Six of these sheets, stacked, make the stator of a 50,000 rpm drone motor. The yearly need is 72,000. All sizes are about the motor's axis.

- The stack fits over a 4.7 mm tube and is bonded there. It should be about 2.1 mm high.
- Twelve magnets turn around it, their inner faces on a 10.4 mm circle.
- Nine coils of seven turns of 0.25 mm wire are wound in place, over a 0.1 mm insulating coat.
- The field alternates at 5,000 Hz, so losses matter.
- Sheets must hold together as a stack before they are coated.
- The winder and the bonding jig need to find the stack's angle.
- The thinnest suitable strip in stock is 0.35 mm.

Eddy loss rises with the square of thickness, so I take the thinnest strip in stock: 0.35 mm electrical steel, six to a stack. The quantity justifies a progressive die, and the die can also do the joining. Three half-sheared pegs, 0.2 mm high and 0.01 mm tight, press each sheet into the one before. They sit at the roots of three teeth. If every sheet had pegs, the die would also lock each stack to the next and they would not come apart. So the end sheet, at the end that the pegs point to, has three 0.4 mm holes right through in place of pegs. A punch station that acts on every sixth sheet pierces them: 12,000 of the 72,000 sheets a year. The program builds both: its result is the pegged sheet, and `end_sheet` is the pierced one.

The outside is 10 mm, which leaves a 0.2 mm air gap. Nine teeth 0.9 mm wide carry the coils and spread into shoes at the gap. The slot mouths are 0.8 mm wide, or 0.6 after coating, so 0.25 mm wire passes easily.

The bore is 4.75 mm, for a thin film of adhesive on the tube. A small round notch in it, in line with one tooth, gives winder and jig their angle.

CAD program (CadQuery, mm):

```python
"""Lamination, and the end sheet of each stack."""

import math
import cadquery as cq


def polar(radius, degrees):
    return radius * math.cos(math.radians(degrees)), radius * math.sin(math.radians(degrees))


STATOR_D = 10
TEETH = 9
LAMINATION_T = 0.35
STATOR_BORE, CORE_D, TOOTH_W, SHOE_X, SLOT_MOUTH = 4.75, 6, 0.9, 4.5, 0.8
PEG_D, PEG_H, PEG_GRIP, PEGS = 0.4, 0.2, 0.01, [polar(2.9, a) for a in (0, 120, 240)]  # half-sheared pegs lock the sheets into a stack
INDEX_R, INDEX_ANGLE = 0.25, 160  # a notch in the bore clocks the stack on the winder, and its leads in the jig that glues it to the base


def stator_slot():
    """The slot that is centred on the x axis, open to the outside."""
    half = math.radians(180 / TEETH)
    tooth = lambda x, y: (x * math.cos(half) + y * math.sin(half), x * math.sin(half) - y * math.cos(half))
    shoe = (SHOE_X * math.sin(half) - SLOT_MOUTH / 2) / math.cos(half)
    side = [tooth(CORE_D / 2, TOOTH_W / 2), tooth(SHOE_X, TOOTH_W / 2), tooth(SHOE_X, shoe), (STATOR_D / 2 + 0.4, SLOT_MOUTH / 2)]
    corners = side + [(x, -y) for x, y in reversed(side)]
    profile = cq.Sketch().polygon(corners + corners[:1]).vertices("<X").fillet(0.2)
    return cq.Workplane("XY").placeSketch(profile).extrude(LAMINATION_T)


def make_lamination():
    """One sheet, with pegs."""
    lamination = cq.Workplane("XY").circle(STATOR_D / 2).circle(STATOR_BORE / 2).extrude(LAMINATION_T)
    slot = stator_slot()
    for k in range(TEETH):
        lamination = lamination.cut(slot.rotate((0, 0, 0), (0, 0, 1), (k + 0.5) * 360 / TEETH))
    notch = cq.Workplane("XY").pushPoints([polar(STATOR_BORE / 2, INDEX_ANGLE)]).circle(INDEX_R).extrude(LAMINATION_T)
    pegs = cq.Workplane("XY").pushPoints(PEGS).circle((PEG_D + PEG_GRIP) / 2).extrude(LAMINATION_T + PEG_H)
    sockets = cq.Workplane("XY").pushPoints(PEGS).circle(PEG_D / 2).extrude(PEG_H)
    return lamination.cut(notch).union(pegs).cut(sockets)


result = make_lamination()
```
